When a technician takes the rear cover off an exoskeleton's backpack, the right leg's cable socket must stay behind on the back plate. Design its carrier, which also closes the cover's floor around the socket. Datums are the plate's rear face and the floor's underside at the plate. The floor is 3 mm thick and rises 1 degree to the rear, curving up over about the last 10 mm of the opening; this opening is 37.4 mm wide at the plate and 80.4 deep, with flanks closing in by 4 degrees each and 8 mm corners. The socket has a 15 mm thread, an 18 mm flange and a nut 17 mm across flats; its seat is centred 63 mm behind the plate and 4 mm up, facing down and tilted 14 degrees to the rear. The plate has two M3 threads 16 mm apart, 32 mm up; its lower edge is here 27 mm up. A circuit board stands 6 mm behind the plate, from 35 mm up. Plugging takes about 50 N by hand. Yearly need: 100.

The shape combines a curved piece of floor, a tilted seat and an upright flange. At 100 a year a mould would not pay, so it is printed, which needs no tool and no draft: in aluminium, as PA12 is too weak for the flange.

The tongue continues the floor's 3 mm skin and leaves 0.4 mm to the opening, so the cover lifts off past it. A 23 mm boss makes the tilted seat, 3.5 mm thick, with a 15.4 mm hole. A 19 mm spot face takes the socket's flange, and 21 mm is cleared above for the nut's corners. A boss no deeper than the seat would meet the skin only in its front half: its rear would hang up to 2.2 mm above the skin, which would leave the seat half held and a slot into the backpack. So the 23 mm boss runs on down into the skin all round, with a 2 mm wall about the spot face, and ends flush with the floor's underside.

Plugging bends the tongue with 50 N × 63 mm = 3.2 N m. A flange 26 mm wide and 3 thick carries this to the two M3 screws, and a 3 mm rib runs from the flange out along the tongue, because the skin alone would flex at each plugging.

Above the rib the flange is on its own. The tilted push passes 54 mm from it, and 50 N × 54 mm = 2.7 N m on 26 × 3² / 6 = 39 mm³ gives 69 MPa. Printed PA12 breaks at about 48 MPa, so in PA12 this flange would fail below the screws. The circuit board leaves no room for a thicker flange and its screw heads, so the part is printed in aluminium AlSi10Mg, which yields at about 200 MPa, 2.9 times the flange's 69.

CAD program (CadQuery, mm):

```python
"""Gland bracket right. A tongue of the backpack's floor that stays on the back plate with its socket when the rear shell comes off.
Printed in aluminium AlSi10Mg: in PA12 the flange would break.
X runs forward, Y to the left, Z up. The plate's rear face is at X = -156, the floor's underside there at Z = 155, and the socket's middle at Y = -57."""

from math import cos, radians, sin, sqrt, tan
import cadquery as cq

DRAFT = 1
SHUT_OFF = 4
BEAM_TOP = 135
BACK_X = -156
BACK_Z = (82, 182, 368)
PACK_FRONT, PACK_REAR, PACK_Z, PACK_H, PACK_HALF, PACK_CORNER = -133, -268, 271, 232, 130, 46
PACK_DOME, PACK_EDGE, PACK_WALL, PACK_SEAM = (420, 1100), 36, 3, -153
GLAND_TONGUE = (37, 83)
GLAND_SEAT = 3.5
GLAND_SCREW = (8, 187)
LEG_SOCKET = (15, 14)
GLAND_AT = (-219, 57, 159)
GLAND_TILT = 14
CLEARANCE = {2.5: 2.9, 3: 3.4, 4: 4.5, 5: 5.5, 6: 6.6, 8: 9}  # ISO 273, medium

y, floor = -GLAND_AT[1], PACK_Z - PACK_H / 2 + 2
GLAND = cq.Plane(
    origin=(GLAND_AT[0], y, GLAND_AT[2]),
    xDir=(0, 1, 0),
    normal=(-sin(radians(GLAND_TILT)), 0, -cos(radians(GLAND_TILT))),
)


def rod(d, z0, z1):
    """A round boss or hole between two heights over the gland's plane."""
    return cq.Workplane(GLAND).workplane(offset=z0).circle(d / 2).extrude(z1 - z0)


def pack_body(inset):
    """The backpack behind its seam, with a domed rear face."""
    across, upright = PACK_DOME
    half = 1.5 * PACK_HALF
    edge_x = PACK_REAR + across - sqrt((across - inset) ** 2 - half**2)
    axis_x = PACK_REAR + upright
    dome = (
        cq.Workplane("XY", origin=(0, 0, PACK_Z))
        .moveTo(PACK_FRONT + 20, -half)
        .lineTo(edge_x, -half)
        .threePointArc((PACK_REAR + inset, 0), (edge_x, half))
        .lineTo(PACK_FRONT + 20, half)
        .close()
        .revolve(30, (axis_x, 0, 0), (axis_x, 1, 0))
        .rotate((axis_x, 0, PACK_Z), (axis_x, 1, PACK_Z), -15)
    )
    outline = (
        cq.Sketch()
        .rect(PACK_H - 2 * inset, 2 * (PACK_HALF - inset))
        .vertices()
        .fillet(PACK_CORNER - inset)
    )
    return (
        cq.Workplane("ZY", origin=(PACK_SEAM, 0, PACK_Z))
        .placeSketch(outline)
        .extrude(PACK_SEAM - PACK_REAR + 5, taper=DRAFT)
        .intersect(dome)
        .faces("<X")
        .edges()
        .fillet(PACK_EDGE - inset)
    )


def gland_tongue():
    """Narrows to the rear from the seam, and ends in round corners."""
    width, depth = GLAND_TONGUE
    end_x = PACK_SEAM - depth
    root = width / 2 - (PACK_SEAM - BACK_X) * tan(radians(SHUT_OFF))
    tip = width / 2 - depth * tan(radians(SHUT_OFF))
    return (
        cq.Workplane("XY", origin=(0, y, BEAM_TOP))
        .polyline([(BACK_X, -root), (BACK_X, root), (end_x, tip), (end_x, -tip)])
        .close()
        .extrude(BACK_Z[1] - BEAM_TOP)
        .edges("|Z and <X")
        .fillet(8)
    )


# leaves the seat's boss standing, down into the skin all round
hollow = pack_body(PACK_WALL).cut(rod(23, -GLAND_SEAT, 8))

flange = cq.Workplane("XY", origin=(BACK_X - PACK_WALL, y, floor)).box(
    PACK_WALL, 26, GLAND_SCREW[1] + 4 - floor, centered=(False, True, False)
)
rib = (
    cq.Workplane("XZ", origin=(0, y, 0))
    .polyline([(BACK_X - 1, floor), (BACK_X - 48, floor + 1), (BACK_X - 1, BACK_Z[1])])
    .close()
    .extrude(1.5, both=True)
)
screws = (
    cq.Workplane("YZ", origin=(BACK_X - PACK_WALL, 0, 0))
    .pushPoints([(y + sy * GLAND_SCREW[0], GLAND_SCREW[1]) for sy in (1, -1)])
    .circle(CLEARANCE[3] / 2)
    .extrude(PACK_WALL)
)

p = pack_body(0).cut(hollow).intersect(gland_tongue()).union(flange).union(rib)
for d, z0, z1 in ((19, 0, 8), (LEG_SOCKET[0] + 0.4, -GLAND_SEAT, 0), (21, -12, -GLAND_SEAT)):
    p = p.cut(rod(d, z0, z1))

result = p.cut(screws)
```
